This is the hinged head of a toy coin bank, opened about 25° by two links; measure from the hinge axis, forwards and up, and from the centreline. The body's top below it is 80 mm wide, from 3.7 to 80.7 mm ahead and up to 5 mm above the axis, and a gear tower stands inside it from 9 left to 37.6 right, 13.2 to 43.7 ahead and 22 high. The hinge is two bars of 3.2 mm with upright flats 2.2 apart, in gaps 23.5 to 31.6 mm each side, from which a child must be able to remove the lid only by turning it right over; the links' rings (bore at least 6.35, 40.2 to 47.5 mm out) pull 51.2 ahead and 27.5 up with 5 N between them, each kept by a cap whose stem fits a 3.2 mm bore, and an eye holder's tapered peg, 13.4 × 10.3 and 10.5 long, presses in on top, 45.3 ahead; 100,000 a year.

A thin shell with pins and hooks on it suits one ABS moulding. It is drawn upright, and a slide on each side forms a link pin with its bore and the eye of a hook.

The skirt covers the body's 80 × 77 mm outline, and the 1.5 mm walls pass the tower's top corner with 0.6 mm to spare. Above it the lid narrows to a low cap.

Each hook has a 3.5 mm eye with a mouth 2.45 mm wide, pointing 45° up and back. The mouth passes the bar only along its flats, which happens with the lid turned over by 135°. From 0 to 25° the bar shows its full 3.2 mm and cannot leave.

The link pins are about 6 mm thick and end 0.3 mm beyond the rings, so the caps do not clamp them. The peg's socket is 10.5 mm deep with the same taper, and small crush ribs add to the grip.

CAD program (CadQuery, mm):

```python
"""Lid, drawn closed. x runs across from the centreline, y to the back and z up; the hinge axis lies at y = 43.7, z = 69.5."""

import math
import cadquery as cq

SIDES = (1, -1)
WALL, RIB, PLAY = 1.5, 1.3, 0.2
DRAFT = 0.6  # degrees, on ribs, bosses and pockets
GRIP = 0.03  # interference of push fits, besides their ribs or knurl
CRUSH, CRUSH_RIB = 0.12, 0.8  # how far a crush rib stands into its mate, and its section
LEAD_IN = 0.3
SINK = 0.5  # how far a feature starts inside the wall that carries it
HALF = 40
FRONT, BACK = -37, 40
STRIPE_H = 0.7
HINGE = (43.7, 69.5)
HOOK_X = (23.8, 31.3)
EYELET_BORE = 3.2
LINK_PIN_D = 6
LINK_PIN_X = 47.8
LID_Y = (FRONT + BACK) / 2
LID_ROWS = [(74.7, 40, 38.5), (93.3, 39.7, 38.2), (106.7, 27, 25.9), (106.7, 24.5, 24.7), (109, 24.4, 24.6), (113.5, 18.3, 18.3)]
LID_EDGE, LID_BEVEL, LID_RIB_PITCH, LID_RIB_W = 0.5, 0.7, 5.9, 3
LID_PIN, LID_BOSS_R, LID_BOSS_X, LID_BOSS_BLEND = (-7.5, 97), 6.7, 39.5, 1
HOOK_R, HOOK_BORE, HOOK_MOUTH, HOOK_ANGLE, HOOK_LEG_T, GUSSET_H = 3.25, 3.5, 2.45, 45, 2, 5
SOCKET_Y, SOCKET_W, SOCKET_D, SOCKET_DEPTH = -1.6, 13.3, 10.2, 10.5
EYE_PEG_W = [SOCKET_W + 3 * GRIP - 2 * depth * math.tan(math.radians(DRAFT)) for depth in (0, SOCKET_DEPTH)]


def oblong(centre, width, height):
    """The sides (x0, x1, y0, y1) of a rectangle about a centre."""
    return centre[0] - width / 2, centre[0] + width / 2, centre[1] - height / 2, centre[1] + height / 2


def blend(*sections):
    """A solid with flat faces through level rectangles, given as (z, (x0, x1, y0, y1)) from the bottom up."""
    rings = [[(x0, y0, z), (x1, y0, z), (x1, y1, z), (x0, y1, z)] for z, (x0, x1, y0, y1) in sections]
    loops = [rings[0], rings[-1]]
    for lower, upper in zip(rings, rings[1:]):
        loops += [[lower[i - 1], lower[i], upper[i], upper[i - 1]] for i in range(4)]
    faces = [cq.Face.makeFromWires(cq.Wire.makePolygon([cq.Vector(*p) for p in loop], close=True)) for loop in loops]
    return cq.Workplane(obj=cq.Solid.makeSolid(cq.Shell.makeShell(faces)))


def arch(radius, length, flare, reach):
    """A bar along x over the pin axis: a round top with two straight sides that run down for a length and open by the flare."""
    flare = math.radians(flare)
    y, z = radius * math.cos(flare), radius * math.sin(flare)
    mouth = y + (length + z) * math.tan(flare)
    return (
        cq.Workplane("YZ", origin=(0, *LID_PIN))
        .moveTo(-mouth, -length)
        .lineTo(-y, z)
        .threePointArc((0, radius), (y, z))
        .lineTo(mouth, -length)
        .close()
        .extrude(reach, both=True)
    )


def cone(start, end, diameter, end_diameter):
    """A cone on the pin axis, between two levels of x."""
    return cq.Workplane(
        obj=cq.Solid.makeCone(diameter / 2, end_diameter / 2, abs(end - start), cq.Vector(start, *LID_PIN), cq.Vector(end - start, 0, 0))
    )


def link_pin(side):
    start, end = side * LID_BOSS_X, side * LINK_PIN_X
    diameter = LINK_PIN_D + 0.1
    return cone(start, end, diameter, diameter - 2 * abs(end - start) * math.tan(math.radians(DRAFT)))


def cap_socket(side):
    """The bore along x in a link pin, for the stem of its cap, with a lead-in at its start."""
    mouth, end = side * LINK_PIN_X, side * (LID_BOSS_X - WALL)
    neck, diameter = mouth - side * LEAD_IN, EYELET_BORE + 2 * GRIP
    narrowing = 2 * abs(end - mouth) * math.tan(math.radians(DRAFT))
    return cone(mouth, neck, diameter + 2 * LEAD_IN, diameter).union(cone(neck, end, diameter, diameter - narrowing))


def lid_dome(inset=0):
    """Skirt, frustum, step and cap; with an inset, the room under them."""
    # how far each edge moves down and inward for a unit of wall
    moves = [(0, 1), (0.4, 1), (1, 0.43), (1, 1), (0.5, 1), (1, 0.33)]
    rows = [
        (z - inset * down, oblong((0, LID_Y), 2 * (x - inset * inward), 2 * (y - inset * inward)))
        for (z, x, y), (down, inward) in zip(LID_ROWS, moves)
    ]
    return blend(*rows[:3]).union(blend(*rows[3:]))


def hook_eye(x0, x1):
    """A bore, and a mouth that passes the hinge bar only across its flats."""
    return (
        cq.Workplane("YZ", origin=(x0, *HINGE))
        .circle(HOOK_BORE / 2)
        .extrude(x1 - x0)
        .transformed(rotate=(0, 0, HOOK_ANGLE))
        .rect(2 * HOOK_R, HOOK_MOUTH, centered=(False, True))
        .extrude(x1 - x0)
    )


def lid_hook(side):
    rim, (x0, x1) = LID_ROWS[0][0], sorted(side * x for x in HOOK_X)
    front, top = HINGE[0] - HOOK_R, rim + WALL
    leg = (
        cq.Workplane("YZ", origin=(x0, 0, 0))
        .polyline([
            (front, HINGE[1]),
            (front + HOOK_LEG_T + PLAY, HINGE[1]),
            (front + HOOK_LEG_T, top),
            (BACK - 1, top),
            (BACK - 1, rim),
            (front - 0.1, rim),
        ])
        .close()
        .extrude(x1 - x0)
    )
    hook = cq.Workplane("YZ", origin=(x0, *HINGE)).circle(HOOK_R).extrude(x1 - x0).union(leg)
    levels = ((HINGE[1] - HOOK_R - 1, 0.1), (HINGE[1], 0.01), (top + 1, 0.12))
    hook = hook.intersect(blend(*[(z, (x0 + lean, x1 - lean, BACK - 2, BACK + 4 * HOOK_R)) for z, lean in levels]))
    for x in (x0 + PLAY, x1 - PLAY - RIB):
        hook = hook.union(blend(
            (top, (x, x + RIB, BACK - 1, front + HOOK_LEG_T)),
            (rim + GUSSET_H, (x + 0.1, x + RIB - 0.1, BACK - 1, BACK - PLAY)),
        ))
    return hook.cut(hook_eye(x0, x1))


def lid_bosses():
    foot = LID_ROWS[1][0] - 1
    bosses = arch(LID_BOSS_R, LID_PIN[1] - foot, 1, LID_BOSS_X)
    return bosses.faces("<X or >X").edges("not <Z").fillet(LID_BOSS_BLEND)


(rim, _, rim_y), (eave, _, eave_y), (ledge, _, ledge_y), top = *LID_ROWS[:3], LID_ROWS[-1][0]
floor = top - SOCKET_DEPTH


def in_step_root(e):
    c = e.Center()
    return abs(c.z - ledge) < 0.01 and max(abs(c.x), abs(c.y - LID_Y)) < ledge_y - SINK


lid = lid_dome().edges().filter(lambda e: e.Center().z > rim + 1 and not in_step_root(e)).fillet(LID_EDGE)
bevel = ((rim, -LID_BEVEL), (rim + 2 * LID_BEVEL, LID_BEVEL), (top + 1, LID_BEVEL))
lid = lid.intersect(blend(*[(z, oblong((0, LID_Y), 2 * (HALF + out), 2 * (rim_y + out))) for z, out in bevel]))

# three ribs run over the front and the back
for x in (-LID_RIB_PITCH, 0, LID_RIB_PITCH):
    rows = ((rim + LID_BEVEL, rim_y + STRIPE_H), (eave + LEAD_IN, eave_y + STRIPE_H), (ledge + STRIPE_H, ledge_y + LEAD_IN))
    lid = lid.union(blend(*[(z, oblong((x, LID_Y), LID_RIB_W - 2 * (z - rim) * math.tan(math.radians(DRAFT)), 2 * y)) for z, y in rows]))

# bosses and hollow pins for the links
lid = lid.union(lid_bosses()).cut(lid_dome(WALL))
boss_limits = (
    cq.Workplane("XY", origin=(0, LID_Y, eave - 3))
    .rect(2 * (LID_BOSS_X - WALL + 0.1), 2 * eave_y)
    .extrude(ledge - eave + 3, taper=1)
)
lid = lid.cut(arch(LID_BOSS_R - WALL, LID_PIN[1] - eave + 2, 1, HALF).intersect(boss_limits))
for side in SIDES:
    lid = lid.union(link_pin(side)).cut(cap_socket(side)).union(lid_hook(side))

# socket of the eye holder
holder = (
    cq.Workplane("XY", origin=(0, SOCKET_Y, top - WALL))
    .rect(SOCKET_W + 2 * WALL, SOCKET_D + 2 * WALL)
    .extrude(floor - RIB - (top - WALL), taper=DRAFT)
)
socket = cq.Workplane("XY", origin=(0, SOCKET_Y, top)).rect(SOCKET_W, SOCKET_D).extrude(-SOCKET_DEPTH, taper=DRAFT)
opening = cq.Workplane("XY", origin=(0, SOCKET_Y, floor)).rect(SOCKET_W - 2 * WALL, SOCKET_D - 2 * WALL).extrude(-RIB)
lid = lid.union(holder).cut(socket).cut(opening)

# sharp ribs in the socket, which the peg of the eye holder flattens
crush_x = (EYE_PEG_W[1] - PLAY) / 2 - CRUSH + CRUSH_RIB / math.sqrt(2)
crush_ribs = (
    cq.Workplane("XY", origin=(0, SOCKET_Y, floor))
    .rarray(2 * crush_x, 2 * SOCKET_D / 3, 2, 2)
    .polygon(4, CRUSH_RIB * math.sqrt(2))
    .extrude(top - WALL - floor, taper=DRAFT)
)
lid = lid.union(crush_ribs)

result = lid
```
